- Purpose: carry a sweeper's front fork in its bearings and turn it.
- Datum: the underside of the fork's crown, which is 10 mm thick; heights go up.
- Lower bearing: taper roller 30206, 30 mm bore, inner ring from 27 to 43 mm. A lip seal for a 38 mm shaft runs just below it.
- Upper bearing: taper roller 32004, 20 mm bore, top face at 155 mm. One nut above it must set both bearings.
- Upper seal: for a 17 mm shaft, from 167 to 175 mm.
- Drive: a universal joint with a 17 mm, 32-tooth splined bore, from 190 mm up.
- Torque 40 N·m, peak 60 N·m.
- A kerb can push the wheel back with 1,600 N, 190 mm below the datum.

The kerb load bends the stem hardest at the lower bearing: 1,600 N × about 226 mm = 362 N·m, at most 168 MPa where it thins to 28 mm just above. The joint's small spline has to pass 60 N·m. Both call for a strong steel, so I turn it from 42CrMo4. That steel must be preheated before it is welded to the fork.

From the collar up the diameters fall, so the bearings slide on from above: a 30 mm foot through the crown, a 38 mm collar for the seal that also shoulders the lower bearing, then 30, 28, 20 and 17 mm. The upper bearing has no shoulder to meet; it stays 3 mm clear. An M20 × 1 locknut can therefore set the play of both.

The top 30 mm is splined. Below it a 14.6 mm neck lets the hob run out, clear of the seal. At 60 N·m it sees 98 MPa in shear.

The model, in build123d:

```python
"""Stem."""

from math import acos, cos, hypot, pi, radians, sin, tan
from build123d import *

LEAD_IN = 0.5
FORK_T = 10
FORK_TOP = 340
LOWER_CONE_Z = 357
STEM_THREAD = 12
SPLINE_D, SPLINE_M, SPLINE_TEETH, SPLINE_ANGLE, SPLINE_L, SPLINE_PLAY = 17, 0.5, 32, 25, 30, 0.04  # on stem and steering shaft
NECK_D, NECK_L, NECK_R = 14.6, 7, 2  # the hob runs out in it
STEM = [(30, FORK_T), (38, LOWER_CONE_Z - FORK_TOP), (29.98, 18), (28, 92), (19.98, 17 + STEM_THREAD), (SPLINE_D - SPLINE_PLAY, 49)]  # both cones slide on, and the locknut sets them


def contour(steps, way=1):
    """The (radius, z) corners along a stepped outside (way 1) or bore (way -1), with a lead-in on each free edge."""
    points, z = [], 0
    for k, (d, length) in enumerate(steps):
        r = d / 2
        free = [not 0 <= n < len(steps) or way * (d - steps[n][0]) > 2 * LEAD_IN for n in (k - 1, k + 1)]
        points += [(r - way * LEAD_IN, z), (r, z + LEAD_IN)] if free[0] else [(r, z)]
        z += length
        points += [(r, z - LEAD_IN), (r - way * LEAD_IN, z)] if free[1] else [(r, z)]
    return points


def outline(points, plane=Plane.XY):
    """A polygon on a plane; a third number rounds that corner."""
    face = Face(Wire.make_polygon([(p[0], p[1], 0) for p in points]))
    for x, y, radius in (p for p in points if len(p) == 3):
        face = face.fillet_2d(radius, [min(face.vertices(), key=lambda v: hypot(v.X - x, v.Y - y))])
    return plane * (face if face.normal_at().Z > 0 else -face)


def half_section(points):
    return outline(points, Plane.XZ)


def stepped(outside, bore=None):
    """The half section of a turned piece."""
    points = contour(outside)
    return half_section(points + (contour(bore, -1)[::-1] if bore else [(0, points[-1][1]), (0, 0)]))


def polar(radius, angle):
    return radius * cos(radians(angle)), radius * sin(radians(angle))


def toothed(count, flank, start=0):
    """The corners of a wheel; flank is (radius, share of the pitch that the tooth fills), from root to tip."""
    pitch = 360 / count
    side = [(r, -share / 2) for r, share in flank] + [(r, share / 2) for r, share in flank[::-1]]
    return [polar(r, start + (k + a) * pitch) for k in range(count) for r, a in side]


def spline(play, start=0):
    """The section of the steering splines, with so much play on each flank; a positive play is the yoke's bore."""
    r = SPLINE_M * SPLINE_TEETH / 2
    involute = lambda radius: tan(angle := acos(r * cos(radians(SPLINE_ANGLE)) / radius)) - angle
    radii = (r - 0.8 * SPLINE_M, r, r + 1.05 * SPLINE_M) if play > 0 else (r - 1.25 * SPLINE_M, r, (SPLINE_D - SPLINE_PLAY) / 2)
    return toothed(SPLINE_TEETH, [(radius, 0.5 + (2 * play / SPLINE_M + (involute(r) - involute(radius)) * SPLINE_TEETH) / pi) for radius in radii], start)


top = sum(length for _, length in STEM)
with BuildPart() as part:
    revolve(stepped(STEM), Axis.Z)
    with BuildSketch(Plane.XZ):
        with Locations((NECK_D / 2 + NECK_R, top - SPLINE_L - NECK_L / 2)):
            SlotCenterToCenter(NECK_L, 2 * NECK_R, rotation=90)
    revolve(axis=Axis.Z, mode=Mode.SUBTRACT)
    extrude(Face(Wire.make_circle(SPLINE_D, Plane.XY.offset(top))) - outline(spline(-SPLINE_PLAY / 2), Plane.XY.offset(top)), SPLINE_L, dir=(0, 0, -1), mode=Mode.SUBTRACT)

result = part.part
```
